Under the front of a robot's outer arm runs a toothed belt that turns the tool shaft. It needs a guard that keeps fingers out and grease in. Depths count down from the arm's flat underside, lengths from the shaft axis, with the elbow axis at −250.
- Belt: 33.1 mm radius round the shaft, 15.6 round a second axis at −65, down to 17.5. The pulleys reach 19.4.
- A Ø30 nut end with its buffer goes down to 39.5 round the shaft.
- The guard must come off over a Ø37 collar on the shaft.
- The underside has M3 threads at (28, ±29), (−69, ±28.5) and (−150, ±16).
- The inner arm, 116 wide, swings past with its top at 7.5. When folded, its centreline passes through the elbow axis 32.5° from this part's; leave some millimetres for overrun. Its shoulder cover, 108 wide and from 129 to 253 along that centreline from the elbow axis, rises 1.5 above the underside.
- It works beside bare electronics and must not hold charge.
- 1,500 a year; mould tools without slides.

I follow the belt closely, because the inner arm passes beside it. The guard is moulded in ABS with 2 mm walls and nickel plated, so that it conducts through its screws.

It has three steps, each drawn downward out of a plain mould. A flange 5 deep takes the six screws and stays above the inner arm's top; when the arm is folded, its shoulder cover lies 15 mm beside the flange. A belt case goes down to 22.5 with sides tapered 4°; its floor is 1.1 mm under the lowest pulley flange, and its sides clear the belt by 1.7 mm, but the walls round the two front screw grooves by only 1.1. Toward the elbow the case narrows and ramps up, where the folded arm comes nearest.

Last comes a Ø50 neck down to 39.5, level with the buffer's end. Its Ø39 hole passes the collar with 1 mm all round, so the guard comes off without stripping the shaft. The screw heads lie in grooves over 3 mm seats.

The model, in build123d:

```python
"""Nose cover. x and y count from the shaft axis, z up from the robot's table; the arm's underside is at 384.5."""

import math
from build123d import *

CLEAR = {3: 3.4, 4: 4.5, 5: 5.5, 6: 6.6, 10: 11}
ARM2_BOTTOM = 384.5
CAST_DRAFT = 2
NOSE_FLANGE = [(39, -18), (35, -37), (-20, -43), (-66, -34), (-84, -26.5), (-157, -22)]
NOSE_CASE = [(38, -18), (18, -38), (-20, -38), (-72, -26), (-114, -7)]
NOSE_SCREWS = [(x, side * y) for x, y in ((28, 29), (-69, 28.5), (-150, 16)) for side in (-1, 1)]
NOSE_FLANGE_Z, NOSE_CASE_Z, NOSE_NECK_Z, NOSE_NECK_D, NOSE_HOLE, NOSE_WALL, NOSE_SEAT = 379.5, 362, 345, 50, 39, 2, 3
NOSE_RAMP = [(-114, 375), (-84, NOSE_CASE_Z)]
NOSE_RIB_X, NOSE_RIB_Z, NOSE_RIB_R = 38.7, 367, 2.2  # runs down the front and fades into the draft
UP, DOWN = (Align.CENTER, Align.CENTER, Align.MIN), (Align.CENTER, Align.CENTER, Align.MAX)
FLIP = Rot(180, 0, 0)


def tan(degrees):
    return math.tan(math.radians(degrees))


def mirrored(half):
    return half + [(x, -y) for x, y in reversed(half)]


def rounded(points, radius=0, plane=Plane.XY):
    """A polygon with round corners; a point's third number is its own radius."""
    with BuildSketch(plane) as outline:
        Polygon(*[p[:2] for p in points], align=None)
        for p in points:
            if r := p[2] if len(p) > 2 else radius:
                fillet(outline.vertices().sort_by_distance((*p[:2], 0))[0], r)
    face = outline.sketch.face()
    return face if face.normal_at().dot(plane.z_dir) > 0 else -face


def turned(profile):
    """A body of revolution about z from (diameter, z) corners."""
    with BuildPart() as body:
        with BuildSketch(Plane.XZ):
            Polygon(*[(d / 2, z) for d, z in profile], align=None)
        revolve(axis=Axis.Z)
    return body.part


def boss(d, top, bottom, draft=CAST_DRAFT):
    """A drafted round, d across at top."""
    return turned([(0, top), (d, top), (d + 2 * abs(top - bottom) * tan(draft), bottom), (0, bottom)])


def at(z, points, flip=False):
    """Places at a height; flipped, their z points down."""
    return [Pos(x, y, z) * (FLIP if flip else Location()) for x, y in points]


def nose_dome(wall=0):
    """Flange, belt case and neck under the nose; less wall, the room in them."""
    flange, case = (rounded(mirrored(half), r, Plane.XY.offset(ARM2_BOTTOM)) for half, r in ((NOSE_FLANGE, 6), (NOSE_CASE, 8)))
    if wall:
        flange, case = (offset(face, -wall, mode=Mode.PRIVATE) for face in (flange, case))
    with BuildPart() as dome:
        extrude(case.moved(Pos(0, 0, -1)), NOSE_CASE_Z + wall - ARM2_BOTTOM + 1, taper=4)
        (x0, z0), (x1, z1) = NOSE_RAMP
        extrude(rounded([(x0 - 5, z0 + 2 + 1.1 * wall), (x1 + 5, z1 - 2 + 1.1 * wall), (x0 - 5, z1 - 2)], plane=Plane.XZ), 50, both=True, mode=Mode.SUBTRACT)
        extrude(flange, NOSE_FLANGE_Z + wall - ARM2_BOTTOM, taper=1)
        add(boss(NOSE_NECK_D - 2 * wall, NOSE_NECK_Z + wall, NOSE_CASE_Z + wall + 1, 2))
        fillet(dome.edges().sort_by(Axis.Z)[0], 1)
        if not wall:
            with Locations((NOSE_RIB_X - NOSE_RIB_R, 0, NOSE_FLANGE_Z + 1)):
                Cone(NOSE_RIB_R / 10, NOSE_RIB_R, NOSE_FLANGE_Z + 1 - NOSE_RIB_Z, align=DOWN)
        for x, y in NOSE_SCREWS:  # screw grooves, and the bosses over them
            with BuildSketch(Plane.XY.offset(ARM2_BOTTOM if wall else ARM2_BOTTOM - NOSE_SEAT)):
                SlotCenterPoint((x + max(x, 0) / 5, y + math.copysign(6, y)), (x, y), 7.5 + 2 * wall)
            extrude(amount=-25, taper=-1, mode=Mode.SUBTRACT)
    return dome.part


with BuildPart() as cover:
    add(nose_dome())
    add(nose_dome(NOSE_WALL), mode=Mode.SUBTRACT)
    with Locations((0, 0, NOSE_NECK_Z)):
        Cylinder(NOSE_HOLE / 2, NOSE_WALL, align=UP, mode=Mode.SUBTRACT)
    with Locations(*at(ARM2_BOTTOM, NOSE_SCREWS)):
        Hole(CLEAR[3] / 2, NOSE_SEAT)

result = cover.part
```
